Please design the plate that closes the rear of a towing robot's frame and carries its coupling. Heights are from the floor, y from the centre line.

- It is welded across the rear ends of two 12 mm side plates, outer faces at y ±300, ends from z 190 to 390.
- The coupling bolts on behind with four M16 screws at y ±126, z 225 and 375, which reach 17 mm into your plate.
- The coupling's mechanism and a cable grommet pass forward through your plate within y ±62. Their lowest point is z 400, or 300 when the coupling is set 100 mm lower.
- Ballast, 24 kg a side, hangs in front on M12 screws at y ±205, z 250 and 390, which reach 17.5 mm in.
- A 4 mm wheel guard is welded on behind each side, from y 152 outward, z 190 to 385.

The peak pull is 3,300 N rearward. We build 100 a year.

The screws decide the thickness. They reach 17 and 17.5 mm in, so 20 mm plate holds all their thread and needs no nuts, which nobody could reach behind the ballast. Weldable S235 is laser-cut, and the M16 and M12 holes are tapped.

The mechanism needs a way through, so I cut a notch from the top edge: 128 mm wide, 2 mm more than the mechanism's room on each side, and down to z 295, 5 mm below the lowest setting. An open notch also lets the coupling come down from above with its mechanism fitted.

That leaves 105 mm of height under the notch. With half the pull at each bolt column, the bending there is 1,650 × (294 − 126) = 277 N m; 105 × 20² / 6 = 7,000 mm³ gives 40 MPa. The notch's lower corners have a 10 mm radius. Outside, the plate follows the side plates' ends from z 190 to 390 and then slopes in to z 490.

The part in build123d (millimetres):

```python
"""Tail plate, drawn flat: x is the brief's y, y is the height from the floor, and z runs forward from the rear face."""

from build123d import *

UP, DOWN, FWD, AFT, LEFT, RIGHT = (Vector(v) for v in ((0, 0, 1), (0, 0, -1), (1, 0, 0), (-1, 0, 0), (0, 1, 0), (0, -1, 0)))
SIDES = (-1, 1)  # right, left
FRAME_Y = 300
FRAME_TOP = 490
TAIL_T = 20
BALLAST_Y = 170
BALLAST_Z = 320
BALLAST_BOLTS = ((35, -70), (35, 70))
SKIRT_Z = (190, 385)
HITCH_BOLT_Y = 126
HITCH_BOLT_Z = (225, 375)
TAIL_NOTCH = (64, 295)


def outline(points, plane=Plane.XY):
    """A closed outline through (x, y) or (x, y, corner radius)."""
    with BuildSketch(plane) as sketch:
        Polygon(*[p[:2] for p in points], align=None)
        for x, y, radius in (p for p in points if len(p) > 2):
            fillet(sketch.vertices().sort_by_distance((x, y, 0))[0], radius)
    return sketch.sketch


def both_sides(half):
    """The points of an outline that is symmetric about its second axis, from its right half."""
    return [*half, *[(-p[0], *p[1:]) for p in half[::-1] if p[0]]]


def holes(diameter, places):
    with Locations(*places):
        Hole(diameter / 2)


notch_y, notch_z = TAIL_NOTCH
with BuildPart() as plate:
    extrude(outline(both_sides([(FRAME_Y, SKIRT_Z[0]), (FRAME_Y, 390), (220, FRAME_TOP, 20), (notch_y, FRAME_TOP), (notch_y, notch_z, 10)])), TAIL_T, dir=UP)
    holes(16, [(side * HITCH_BOLT_Y, z) for side in SIDES for z in HITCH_BOLT_Z])
    holes(12, [(side * (BALLAST_Y + y), BALLAST_Z + z) for side in SIDES for y, z in BALLAST_BOLTS])

result = plate.part
```
